This part joins a van's steering rod to a ball joint and encloses the ball. Datum: ball centre, Z along the stud, X along the rod.

- Ball: 25 mm, in a plastic lining 28 mm outside, spherical toward the stud. Behind the centre the lining widens to 28.28 mm at Z = -9.7, a press fit of 0.08 mm. Both enter from the back.
- The stud's 13 mm neck tilts at least 20° every way. Worn out, the ball must still resist a 15 kN pull.
- A round steel cover, 30.35 mm across and 1.5 mm thick, closes the back. The inner face of its flat rim lies at Z = -10, and it must stay pressed there. Inside the rim, from 23 mm across, it is dished round the ball and lining, back to Z = -15.5.
- A rubber boot grips with a 30 mm bore from Z = 6 to 9. Above that it is 33.4 mm inside. Its rim is 38 mm across. Its cuff, 20.5 mm across, sits on the stud from about Z = 17 up, and must swing over the front as the stud tilts.
- The rod has an M14 x 2 thread, at least 30 mm engaged; its jam nut bears at X = 76. A 22 mm spanner holds the part.
- Loads: 3,000 N along X, 1,000 N along Z, both ways.
- Salt spray; 60,000 a year.

The ball must go in from the back and never leave by the front, so the bore ends in a sphere and a solid 22 mm throat, 3 mm smaller than the ball. The throat flares toward the front, and the neck tilts 23° before it touches.

At 60,000 a year the part is drop forged in C45, then machined and coated black. The dies part through the shank's axis, so the two spanner pads, 21.5 mm across, come out flat.

At the back, a 1 mm lip is rolled over the cover and clamps it on its step. C45 takes that fold; cast iron would crack.

The boot sits in a 31 mm groove behind a 33 mm flange. A flat on the shank at Z = 5.5 clears its rim.

The shank is 19.5 mm thick round a thread 36 mm deep. The 1,000 N side load bends it most beside the end collar: 1,000 × 64 / 535 mm³ = 120 MPa. The hole runs 7 mm past the thread, for the tap.

The part in CadQuery (millimetres):

```python
"""Housing. rolled=False gives it as machined, with the lip still straight."""

import cadquery as cq
from math import pi, radians, sqrt, tan

HEAD_D, DRAFT, BLEND_R = 37, 5, 8
FLASH_HEIGHT, FLASH_WIDTH = 0.15, 2.5  # the trimmed seam round head and shank
SHANK_D, SHANK_END = 19.5, 76
COLLAR_D, COLLAR_LENGTH, COLLAR_RAMP, COLLAR_R = 21.5, 9, 2.5, 3.5
PAD_AF = 21.5  # a 22 mm spanner (ISO 691) goes over the forging's tolerance and the paint
PAD_X, PAD_LENGTH, PAD_WIDTH, PAD_CORNER, PAD_DRAFT, PAD_ROOT = 53, 12, 14.5, 3, 13, 2.5
RELIEF_Z, RELIEF_START, RELIEF_END, RELIEF_RAMP = 5.5, 19.5, 25, 45  # the flat that clears the boot
EDGE_R, PAD_BLEND_R, ROOT_R, PARTING_R = 1.5, 2, 3, 10
STOCK, POCKET_D, POCKET_FLOOR, POCKET_DRAFT, POCKET_R = 1, 25, 0, 10, 4  # machined away
BORE_D, THROAT_D, THROAT_LAND = 28, 22, 0.5
SHOULDER = 6  # the boot's bead stands on it
GROOVE_D, FLANGE_D, FLANGE_START, FRONT = 31, 33, 9, 10  # low enough for the fitted cuff to swing over it
STEP, BACK = -10, -11
BORE_FLARE = 0.1  # the bore opens toward the back by the seat's draft
BORE_LEAD, LEAD_ANGLE = 0.3, 30  # lead-ins for the seat and the cover
RECESS_D, LIP_WALL, LIP_REACH = 30.5, 1, 1.6
ROD_THREAD, ROD_PITCH, ROD_DEPTH, DRILL_DEPTH = 14, 2, 36, 43  # M14 x 2 for the inner tie rod
DRILL_POINT, BREAK = 140, 0.5
THROAT_START = sqrt(BORE_D**2 - THROAT_D**2) / 2
THROAT_END = THROAT_START + THROAT_LAND
FLARE_D = THROAT_D + 2 * (FRONT - THROAT_END)
COVER_T = 1.5
COVER_BACK = STEP - COVER_T


def section(*corners):
    """A section through corners (r, z) or (r, z, corner radius)."""
    points = [corner[:2] for corner in corners]
    sketch = cq.Sketch().polygon(points + points[:1])
    for r, z, radius in [corner for corner in corners if len(corner) == 3]:
        sketch = sketch.reset().vertices(cq.selectors.NearestToPointSelector((r, z, 0))).fillet(radius)
    return sketch.reset()


def turn(*corners, axis=(0, 1, 0)):
    """A half section in the XZ plane, turned about Z, or about X with axis=(1, 0, 0)."""
    return cq.Workplane("XZ").placeSketch(section(*corners)).revolve(360, (0, 0, 0), axis)


def seam(body, *parts):
    """The edges of body where its parts meet, which none of them had before."""
    old = cq.Compound.makeCompound([edge for part in parts for edge in part.edges().vals()])
    return body.edges().filter(
        lambda edge: cq.Vertex.makeVertex(*edge.positionAt(0.5).toTuple()).distance(old) > 1e-3
    )


def slope(angle):
    return tan(radians(angle))


def lip_height():
    """The length of the straight lip behind the cover, which rolling turns inward."""
    r = RECESS_D / 2
    bend = pi / 4 * LIP_WALL**2 * r + LIP_WALL**3 / 3
    flat = LIP_WALL * LIP_REACH * (r - LIP_REACH / 2)
    return round((bend + flat) / (LIP_WALL * (r + LIP_WALL / 2)), 1)


def make_forging():
    """The housing as it leaves the dies, which part on the XY plane."""
    head_r, shank_r, collar_r = HEAD_D / 2, SHANK_D / 2, COLLAR_D / 2
    top, bottom, end = FRONT + STOCK, COVER_BACK - lip_height() - STOCK, SHANK_END + STOCK
    collar, far = SHANK_END - COLLAR_LENGTH, HEAD_D / 2
    spread = 2 * (PAD_AF / 2 - PAD_ROOT) * slope(PAD_DRAFT)
    pad = (
        cq.Workplane("XY", origin=(PAD_X, 0, PAD_ROOT))
        .rect(PAD_LENGTH + spread, PAD_WIDTH + spread)
        .workplane(offset=PAD_AF / 2 - PAD_ROOT)
        .rect(PAD_LENGTH, PAD_WIDTH)
        .loft(ruled=True)
        .edges("not #Z").fillet(PAD_CORNER)
        .faces(">Z").edges().fillet(EDGE_R)
    )
    shank = [(0, 0), (end + collar_r * slope(PAD_DRAFT), 0), (end, collar_r, COLLAR_R), (collar, collar_r, ROOT_R),
             (collar - COLLAR_RAMP, shank_r, ROOT_R), (0, shank_r)]
    other_side = [(x, -r, *radius) for x, r, *radius in reversed(shank[2:])]
    outline = (
        section(*shank[1:], *other_side)
        .circle(head_r)
        .clean()
        .vertices(cq.selectors.BoxSelector((1, -head_r, -1), (head_r - 1, head_r, 1)))
        .fillet(BLEND_R)
        .reset()
        .wires()
        .offset(FLASH_HEIGHT)
        .reset()
        .clean()
    )

    # Head and shank, blended
    tip_r = head_r - far * slope(DRAFT)
    head = turn((0, -far), (tip_r, -far), (head_r, 0, PARTING_R), (tip_r, far), (0, far))
    rod = turn(*shank, axis=(1, 0, 0))
    blank = seam(head.union(rod), head, rod).fillet(BLEND_R)

    # Spanner pads
    far_pad = pad.rotate((0, 0, 0), (1, 0, 0), 180)
    forging = seam(blank.union(pad).union(far_pad), blank, pad, far_pad).fillet(PAD_BLEND_R)

    # Trimmed seam
    flash = cq.Workplane("XY").placeSketch(outline).extrude(FLASH_WIDTH / 2, both=True, taper=DRAFT)
    forging = forging.union(flash)

    # Front of the head, and the relief in the shank
    ramp = RELIEF_END + (PAD_AF / 2 - RELIEF_Z) / slope(RELIEF_RAMP)
    relief = turn((0, top), (RELIEF_START - (top - RELIEF_Z) * slope(PAD_DRAFT), top, EDGE_R),
                  (RELIEF_START, RELIEF_Z, EDGE_R), (RELIEF_END, RELIEF_Z, ROOT_R), (ramp, PAD_AF / 2),
                  (ramp, far + 1), (0, far + 1))
    forging = seam(forging.cut(relief), forging, relief).fillet(EDGE_R)

    # Back of the head, with a pocket for the bore
    floor_r = POCKET_D / 2 - (POCKET_FLOOR - bottom) * slope(POCKET_DRAFT)
    return forging.cut(
        turn((0, POCKET_FLOOR), (floor_r, POCKET_FLOOR, POCKET_R), (POCKET_D / 2, bottom, EDGE_R),
             (head_r - 1, bottom, EDGE_R), (head_r + BLEND_R - 1, bottom + 4), (head_r + BLEND_R, -far - 1),
             (0, -far - 1))
    )


rolled = True

cover_r, lip_r, far = RECESS_D / 2, RECESS_D / 2 + LIP_WALL, HEAD_D
drill_r, mouth_r, lead = (ROD_THREAD - ROD_PITCH) / 2, BORE_D / 2 + BORE_FLARE, BORE_LEAD * slope(LEAD_ANGLE)
housing = make_forging()

# Front face, flange and boot groove
housing = housing.cut(
    turn((0, FRONT), (FLANGE_D / 2 - BREAK, FRONT), (FLANGE_D / 2, FRONT - BREAK), (FLANGE_D / 2, FLANGE_START),
         (GROOVE_D / 2, FLANGE_START), (GROOVE_D / 2, SHOULDER), (RELIEF_END, SHOULDER), (RELIEF_END, far), (0, far))
)

# Back face, cover step, domed bore and flared throat
housing = housing.cut(
    turn((0, -far), (RELIEF_END, -far), (RELIEF_END, BACK), (cover_r, BACK), (cover_r, STEP), (mouth_r + lead, STEP),
         (mouth_r, STEP + BORE_LEAD), (BORE_D / 2, 0), (THROAT_D / 2, 0), (THROAT_D / 2, THROAT_END),
         (FLARE_D / 2, FRONT), (0, FRONT))
).cut(cq.Workplane("XY").sphere(BORE_D / 2, angle1=0))

# Lip round the cover
if rolled:
    face = COVER_BACK - LIP_WALL
    lip = turn((cover_r, BACK), (lip_r, BACK), (lip_r, face, LIP_WALL), (cover_r - LIP_REACH, face),
               (cover_r - LIP_REACH, COVER_BACK), (cover_r, COVER_BACK))
else:
    face = COVER_BACK - lip_height()
    lip = turn((cover_r, BACK), (lip_r, BACK), (lip_r, face), (cover_r + lead, face), (cover_r, face + BORE_LEAD))
housing = housing.union(lip)

# Face for the jam nut, and the tapped hole
thread_end, drill_end = SHANK_END - ROD_DEPTH, SHANK_END - DRILL_DEPTH
housing = housing.cut(
    turn((SHANK_END + 5, 0), (SHANK_END + 5, COLLAR_D), (SHANK_END, COLLAR_D), (SHANK_END, ROD_THREAD / 2 + BREAK),
         (SHANK_END - BREAK, ROD_THREAD / 2), (thread_end, ROD_THREAD / 2), (thread_end, drill_r), (drill_end, drill_r),
         (drill_end - drill_r / slope(DRILL_POINT / 2), 0), axis=(1, 0, 0))
)

result = housing
```
